- This ring shows how far the crank of a rotary table has turned. One turn moves the table 4°, or 240 minutes of arc.
- It reads against a vernier on a fixed collar of 54 mm diameter. The vernier has 13 lines, 2.75° apart, running up to the collar's end face. Together they must read 10 seconds.
- Datum: that end face. The ring turns close to it without touching.
- It is carried by the handwheel's aluminium hub, 27.96 mm in diameter, which starts 13 mm from the datum. The wheel's back stands at 28.7 mm, or up to 1.2 mm nearer with thin locknuts.
- Those locknuts turn with the shaft between datum and hub. They measure 24.2 mm across corners.
- The user sets it to zero with oily fingers, then fixes it to the hub. It carries no other load.
- Coolant and chips reach it. Yearly need: 1,500.

The vernier decides the scale. Its 12 spaces cover 33°, which must equal 11 spaces on the dial, so the dial's lines stand 3° apart. That makes 120 lines of 2 minutes, and a twelfth of 2 minutes is 10 seconds.

At 54 mm diameter the dial is flush with the collar and its lines are 1.4 mm apart. They are vee-cut, 0.1 mm deep and about 0.12 mm wide. Every fifth is 4.8 mm long instead of 3.2 mm, to mark ten minutes.

Without figures the 24 long lines would look alike, and the user could neither find zero nor read the tens of minutes. So they are numbered from 0 to 230 in tens, rising as the crank turns clockwise. The figures are 2.5 mm high, midway in the 7.2 mm between these lines and the groove, with their heads towards the lines for a reader at the handwheel. Their strokes are 0.25 mm wide and 0.1 mm deep. The widest number takes 5.1 mm of the 7.1 mm from one long line to the next.

The ring is 27 mm long. It starts 0.2 mm from the collar, covers the locknuts with its 28 mm bore and sits on the hub for the last 14 mm. An M4 set screw 16.5 mm from the scale end bears on the hub and is slackened for zeroing. The outer end is knurled for oily fingers.

Free-cutting steel suits the turning, knurling and fine engraving. Satin chrome protects it from coolant and cuts glare.

The model, in CadQuery:

```python
"""Minute dial. z = 0 is its scale end, 0.2 mm from the collar's end face; z rises towards the handwheel."""

from math import radians, tan
import cadquery as cq

TICK_ANGLE = 60
FINE_TICK_DEEP = 0.1
DIAL_D = 54
DIAL_L = 27
DIAL_SCREW_Z = 16.5
DIAL_SCREW_ANGLE = 184
DIAL_LINE_Z, DIAL_LINE_W, DIAL_LINE_D = 12, 0.8, 53.2
DIAL_STEP, DIAL_TICKS = 3, (4.8, 3.2, 3.2, 3.2, 3.2)  # 2 minutes each
FIGURE_W, FIGURE_H, FIGURE_LINE = 1.3, 2.5, 0.25
FIGURE_Z, FIGURE_STEP = 8.4, 4  # middle of the figures; degrees from one to the next in a number
# strokes of the figures 0 to 9, each between two places of a number pad with 7 8 9 on top
FIGURES = (
    "17 79 39 13",
    "28",
    "79 69 46 14 13",
    "79 39 46 13",
    "47 46 39",
    "79 47 46 36 13",
    "79 17 46 36 13",
    "79 39",
    "17 79 39 13 46",
    "47 79 39 46 13",
)
HUB_D = 28


def ticks(r, deep, start, count, length):
    """Scale marks around a round face, rising from z = 0."""
    half = 2 * deep * tan(radians(TICK_ANGLE / 2))
    vee = (
        cq.Workplane("XY")
        .polyline([(-deep, 0), (deep, -half), (deep, half)])
        .close()
        .extrude(length)
        .val()
    )
    return cq.Workplane("XY").polarArray(r, start, 360, count).eachpoint(lambda loc: vee.moved(loc))


def figure(n):
    """One engraved figure at angle 0, its head towards the lines, to be read from the handwheel."""
    half_w, half_h = (FIGURE_W - FIGURE_LINE) / 2, (FIGURE_H - FIGURE_LINE) / 2
    strokes = cq.Workplane("XY")
    for stroke in FIGURES[n].split():
        (x0, y0), (x1, y1) = [((int(p) - 1) % 3 - 1, (int(p) - 1) // 3 - 1) for p in stroke]
        bar = cq.Workplane("XY").box(
            2 * FINE_TICK_DEEP,
            (x1 - x0) * half_w + FIGURE_LINE,
            (y1 - y0) * half_h + FIGURE_LINE,
        )
        strokes.add(bar.translate((DIAL_D / 2, -(x0 + x1) / 2 * half_w, FIGURE_Z - (y0 + y1) / 2 * half_h)))
    return strokes.combine()


DIAL = [
    (HUB_D / 2, 0),
    (DIAL_D / 2, 0),
    (DIAL_D / 2, DIAL_LINE_Z),
    (DIAL_LINE_D / 2, DIAL_LINE_Z),
    (DIAL_LINE_D / 2, DIAL_LINE_Z + DIAL_LINE_W),
    (DIAL_D / 2, DIAL_LINE_Z + DIAL_LINE_W),
    (DIAL_D / 2, DIAL_L - 0.8),
    (DIAL_D / 2 - 0.8, DIAL_L),
    (HUB_D / 2 + 0.6, DIAL_L),
    (HUB_D / 2, DIAL_L - 0.6),
]

# knurled from z = 19.5 to its end; the band is drawn plain
dial = cq.Workplane("XZ").polyline(DIAL).close().revolve(360, (0, 0, 0), (0, 1, 0))

screw_hole = (
    cq.Workplane("YZ", origin=(0, 0, DIAL_SCREW_Z))
    .circle(4 / 2)
    .extrude(DIAL_D)
    .rotate((0, 0, 0), (0, 0, 1), DIAL_SCREW_ANGLE)
)
dial = dial.cut(screw_hole)

for k, length in enumerate(DIAL_TICKS):
    dial = dial.cut(ticks(DIAL_D / 2, FINE_TICK_DEEP, k * DIAL_STEP, 24, length))

# minutes at the long lines, rising as the crank turns clockwise
figures = cq.Workplane("XY")
for k in range(24):
    number = str(10 * k)
    for place, n in enumerate(number):
        angle = k * len(DIAL_TICKS) * DIAL_STEP + ((len(number) - 1) / 2 - place) * FIGURE_STEP
        figures.add(figure(int(n)).rotate((0, 0, 0), (0, 0, 1), angle))
dial = dial.cut(figures)

result = dial
```
